Behind a tracked robot's hull, one part must hold two guide rollers, a rubber safety edge and a tow strap. Take x from the middle, y rearward from the hull's rear wall and z from the floor. The wall has M6 threads at x = -55, 0 and 55, z = 150, and a cable grommet with a 12 mm head at x = -27, z = 147. At x = ±84 the track frames stand 4 mm out past the wall, with a weld in each corner.

The safety edge is 28 mm high. Its carrier sits at z = 130, its rear face at y = 88, on M4 screws at x = -95, 0 and 95, y = 76. Two roller clamps hook over a 4 mm thick edge at y = 62, each with two M6 screws 26 mm apart at y = 44; they need 24 mm of sideways adjustment about x = ±144. An 8 mm drain hose comes down at x = -80, y = 30. Tracks fill x = 102 to 180 out to y = 23. Each roller takes 170 N sideways, the edge up to 550 N forward, the strap 80 N. Wet soil; 20 a year.

One folded plate reaches all of these points. I use 4 mm S235, laser cut, bent once and powder coated; 4 mm is also what the clamps grip.

A 34 mm flange, 160 mm wide, stands up against the hull and takes the three M6 screws. A 13 mm hole clears the grommet's head. The plate leaves the hull as a neck between the tracks and spreads across their width only from y = 25, behind them.

Slots with 50 mm between end centres give two screws at 26 mm pitch their 24 mm of travel. A tongue 212 mm wide runs on to y = 88 with tapped M4 holes for the carrier.

The 110 x 37 mm window takes the strap. Beside its front corners and the drain hole about 90 mm of plate is left. The edge's 550 N acts 16 mm above mid-plate, so stress is 6 x 8800 / (90 x 16) = 37 MPa. A 14 mm hole holds the drain hose's grommet.

The part in FreeCAD (millimetres):

```python
"""Rear bumper."""

import math
import FreeCAD as App
import Part
from FreeCAD import Vector

CLEAR = {3: 3.4, 4: 4.5, 5: 5.5, 6: 6.6, 8: 9}  # clearance holes by thread
TRACK_X = 141
CHASSIS_Y = -20
WHEEL_WIDTH = 50
WHEEL_X = TRACK_X - WHEEL_WIDTH / 2
HULL_HALF = 84
HULL_LENGTH = 470
HULL_T = 3
PLATE_T = 4
HULL_REAR = CHASSIS_Y + HULL_LENGTH / 2
BUMPER_HALF = 167
SLOT_INSET, SLOT_LENGTH, SLOT_X, REAR_SHIFT = 18, 50, 132, 12
REAR_BUMPER_Z, REAR_BUMPER_EDGE, REAR_WING_Y, REAR_FLANGE = 126, 277, 240, 34
REAR_BOLTS = [(x, REAR_BUMPER_Z + 24) for x in (-55, 0, 55)]
EDGE_LEAD = (-27, 147)
TONGUE_HALF, TONGUE_Y, TOW_EYE = 106, 303, ((-55, 55), (238, 275))  # on the rear bumper
CARRIER_SCREWS = [(x, -12) for x in (-95, 0, 95)]  # from the tongue's edge
DRAIN_WAY = (-80, 245)
GROMMETS = {  # hole, bore, sheet
    "Lead grommet": (8, 4.4, HULL_T), "Drain grommet": (14, 8.4, 2),
    "Bumper grommet": (14, 8.4, PLATE_T), "Carriage grommet": (12, 9, 6),
    "Deck grommet": (15, 4.4, 3),  # slit, in a hole that passes an RJ45 plug
}


def upright(edge):
    box = edge.BoundBox
    return box.ZLength > 1 and box.XLength < 0.01 and box.YLength < 0.01


def block(xs, ys, zs, corner):
    box = Part.makeBox(xs[1] - xs[0], ys[1] - ys[0], zs[1] - zs[0], Vector(xs[0], ys[0], zs[0]))
    return box.makeFillet(corner, [e for e in box.Edges if upright(e)])


def slot(x, y, length, width, height):
    """A slot along x; its length is between the centres of its ends."""
    a, b, r = x - length / 2, x + length / 2, width / 2
    outline = Part.Wire([
        Part.LineSegment(Vector(a, y - r, 0), Vector(b, y - r, 0)).toShape(),
        Part.Arc(Vector(b, y - r, 0), Vector(b + r, y, 0), Vector(b, y + r, 0)).toShape(),
        Part.LineSegment(Vector(b, y + r, 0), Vector(a, y + r, 0)).toShape(),
        Part.Arc(Vector(a, y + r, 0), Vector(a - r, y, 0), Vector(a, y - r, 0)).toShape(),
    ])
    return Part.Face(outline).extrude(Vector(0, 0, height))


def holes(diameter, depth, places, way=Vector(0, 0, 1)):
    return [Part.makeCylinder(diameter / 2, depth, p, way) for p in places]


def flange(half, height, thickness):
    """Folds a flange up from a flat sheet; its outer face lies at y = 0. The inside radius is one thickness."""
    radius = thickness
    bend = radius + thickness  # the bend's axis, from both outer faces

    def at(y, z):
        return Vector(-half, y, z)

    def on_bend(r):
        return at(bend - r * math.sqrt(0.5), bend - r * math.sqrt(0.5))

    section = Part.Wire([
        Part.Arc(at(bend, 0), on_bend(bend), at(0, bend)).toShape(),
        Part.LineSegment(at(0, bend), at(0, height)).toShape(),
        Part.LineSegment(at(0, height), at(thickness, height)).toShape(),
        Part.LineSegment(at(thickness, height), at(thickness, bend)).toShape(),
        Part.Arc(at(thickness, bend), on_bend(radius), at(bend, thickness)).toShape(),
        Part.LineSegment(at(bend, thickness), at(bend, 0)).toShape(),
    ])
    return Part.Face(section).extrude(Vector(2 * half, 0, 0))


def make_rear_bumper():
    """Carries the rear rollers, and on its tongue the safety edge, which passes behind their clamps. Its window takes a tow strap,
    and it holds the drain hose between the tracks. The origin is on the hull's rear wall, at the plate's underside, 126 above the floor"""
    neck, tip, edge, tongue = HULL_HALF - 4, BUMPER_HALF + REAR_SHIFT, REAR_BUMPER_EDGE - HULL_REAR, TONGUE_Y - HULL_REAR
    half = [(neck, 2 * PLATE_T), (neck, 4 * PLATE_T), (WHEEL_X - 16, REAR_WING_Y - HULL_REAR), (tip, REAR_WING_Y - HULL_REAR), (tip, edge),
        (TONGUE_HALF, edge), (TONGUE_HALF, tongue)]
    outline = [Vector(x, y, 0) for x, y in half + [(-x, y) for x, y in half[::-1]]]
    plate = Part.Face(Part.makePolygon(outline + outline[:1])).extrude(Vector(0, 0, PLATE_T))
    plate = plate.makeFillet(5, [e for e in plate.Edges if upright(e) and abs(e.CenterOfMass.x) > neck + 1])
    bumper = plate.fuse(flange(neck, REAR_FLANGE, PLATE_T)).removeSplitter()

    cuts = [slot(s * (SLOT_X + REAR_SHIFT), edge - SLOT_INSET, SLOT_LENGTH, CLEAR[6], PLATE_T) for s in (-1, 1)]
    cuts += holes(CLEAR[6], PLATE_T, [Vector(x, 0, z - REAR_BUMPER_Z) for x, z in REAR_BOLTS], Vector(0, 1, 0))
    cuts += holes(13, PLATE_T, [Vector(EDGE_LEAD[0], 0, EDGE_LEAD[1] - REAR_BUMPER_Z)], Vector(0, 1, 0))  # clears the head of the hull's grommet, which holds the edge's lead
    cuts += holes(4, PLATE_T, [Vector(x, tongue + y, 0) for x, y in CARRIER_SCREWS])
    cuts.append(block(TOW_EYE[0], [y - HULL_REAR for y in TOW_EYE[1]], (0, PLATE_T), 12))
    cuts += holes(GROMMETS["Bumper grommet"][0], PLATE_T, [Vector(DRAIN_WAY[0], DRAIN_WAY[1] - HULL_REAR, 0)])
    return bumper.cut(cuts).removeSplitter()


result = make_rear_bumper()
Part.show(result)
```
